- One of two side plates of a robot's upper arm, the one that the shoulder sprocket drives. 150 a year.
- Datum: shoulder axis, x toward the elbow.
- Shoulder: a hub inside, with a 23.95 mm boss passing through, and a sprocket outside. Three M5 screws at 60°, 180° and 300° and two 5 mm dowels at 90° and 270°, all on a 50 mm circle. Peak torque 32 N m.
- Elbow: a pressed bush, 16.04 mm outside, at x = 339.
- Two belt tensioners, each clamped by an M5 screw that travels 18.5 mm: centred at (263.5, 14.5) along 119°, and at (56.5, -15) along 118°.
- Elbow stops: M5 screws at (289.5, ±28.1), 420 N each.
- Cable duct: 2.9 mm screws at (175, 9) and (292, 2).
- Closing strips along both long edges, three M4 screws each.
- Bending at the shoulder: 20 N m.

Everything here is a hole in one plane, so it is a 3 mm 6061-T6 plate, laser-cut. Only the holes that set axes or carry torque are reamed: the 24 mm and 16 mm pivot bores and the dowel holes.

The outline is 88 mm deep round the shoulder and tapers to 74 mm near the elbow. Even if this plate took all 20 N m, the stress at the tensioner's slot near the shoulder would be about 6 MPa. The dowels press harder. Each carries 32 / 0.05 = 640 N, which on 5 x 3 mm is 43 MPa of bearing pressure.

The dowel holes are 5.02 mm, reamed together with hub and sprocket so that both dowels share the load. The plate is powder coated, but the seats of hub and sprocket are masked, since a soft layer there would loosen the joint.

The tensioners get slots of 24 x 5.5 mm. The strips' screws stand 7 mm in from the edge.

CAD program (FreeCAD, mm):

```python
"""Upper far side."""

import math
import FreeCAD as App
import Part
from FreeCAD import Vector

CLEAR = {3: 3.4, 4: 4.5, 5: 5.5}  # ISO 273 medium
DOWEL_FIT = 5.02
SIDE_T = 3
UPPER_L = 339
UPPER_R0 = 44
UPPER_R1 = 37
UPPER_NOSE = 6.5
UPPER_SCREW_X = (60, 157.5, 255)
UPPER_SCREW_IN = 7
DUCT_POSTS = [Vector(175, 9, 0), Vector(292, 2, 0)]
ELBOW_STOP, ELBOW_STOP_X, STOP_STUD = 108, 40, (12, 6.8)  # the forearm's edge meets a stud at this angle each way, so far from the elbow
FORE_L = 204
FORE_R0 = 34.5
FORE_R1 = 24
HUB_BOSS = 24
SPROCKET_PCD = 50
SPROCKET_DOWEL_TURN = 90  # two dowels carry the shoulder's torque into side and hub; both faces of the side are masked from the coat there
ELBOW_BUSH = (16, 24, 2)
ELBOW_END_SLOT = (263.5, 14.5, 119, 24, 5.5)  # x, y, turn, length, width
SHOULDER_END_SLOT = (56.5, -15, 118, 24, 5.5)


def polar(r, turn, about=Vector(0, 0, 0)):
    return about + Vector(r * math.cos(math.radians(turn)), r * math.sin(math.radians(turn)), 0)


def ring(pcd, count, start=0, about=Vector(0, 0, 0)):
    return [polar(pcd / 2, start + 360 * k / count, about) for k in range(count)]


def placed(x, y, turn=0):
    return App.Placement(Vector(x, y, 0), App.Rotation(Vector(0, 0, 1), turn))


AXLE = Vector(0, 0, 0)
ELBOW = Vector(UPPER_L, 0, 0)
UPPER_EDGE = placed(0, 0, -math.degrees(math.asin((UPPER_R0 - UPPER_R1) / (UPPER_L - UPPER_NOSE)))) * placed(0, UPPER_R0)
FORE_EDGE = placed(0, 0, -math.degrees(math.asin((FORE_R0 - FORE_R1) / FORE_L))) * placed(0, FORE_R0)
stop = (placed(UPPER_L, 0, ELBOW_STOP) * FORE_EDGE).multVec(Vector(ELBOW_STOP_X, STOP_STUD[0] / 2, 0))
ELBOW_STOPS = [Vector(stop.x, side * stop.y, 0) for side in (1, -1)]
screws = [UPPER_EDGE.multVec(Vector(x, -UPPER_SCREW_IN, 0)) for x in UPPER_SCREW_X]
UPPER_SCREWS = [Vector(p.x, side * p.y, 0) for side in (1, -1) for p in screws]
SPROCKET_DOWELS = ring(SPROCKET_PCD, 2, SPROCKET_DOWEL_TURN)


def bore(shape, places, d):
    return shape.cut([Part.makeCylinder(d / 2, SIDE_T, p) for p in places])


def link_outline(r0, r1, length):
    turn = math.degrees(math.acos((r0 - r1) / length))
    end = Vector(length, 0, 0)
    a, b, c, d = polar(r0, turn), polar(r0, -turn), polar(r1, -turn, end), polar(r1, turn, end)
    return Part.Face(Part.Wire([
        Part.Arc(a, Vector(-r0, 0, 0), b).toShape(),
        Part.makeLine(b, c),
        Part.Arc(c, Vector(length + r1, 0, 0), d).toShape(),
        Part.makeLine(d, a),
    ]))


def slot_outline(x, y, turn, length, width):
    h, r = (length - width) / 2, width / 2
    a, b, c, d = Vector(-h, r, 0), Vector(-h, -r, 0), Vector(h, -r, 0), Vector(h, r, 0)
    face = Part.Face(Part.Wire([
        Part.Arc(a, Vector(-h - r, 0, 0), b).toShape(),
        Part.makeLine(b, c),
        Part.Arc(c, Vector(h + r, 0, 0), d).toShape(),
        Part.makeLine(d, a),
    ]))
    return face.transformed(placed(x, y, turn).toMatrix())


def upper_side():
    up = Vector(0, 0, SIDE_T)
    side = link_outline(UPPER_R0, UPPER_R1, UPPER_L - UPPER_NOSE).extrude(up)
    for slot in (ELBOW_END_SLOT, SHOULDER_END_SLOT):
        side = side.cut(slot_outline(*slot).extrude(up))
    side = bore(side, [AXLE], HUB_BOSS)
    side = bore(side, [ELBOW], ELBOW_BUSH[0])
    return bore(side, UPPER_SCREWS, CLEAR[4])


side = upper_side()
side = bore(side, ring(SPROCKET_PCD, 3, 60) + ELBOW_STOPS, CLEAR[5])
side = bore(side, SPROCKET_DOWELS, DOWEL_FIT)
side = bore(side, DUCT_POSTS, CLEAR[3])

result = side
Part.show(result)
```
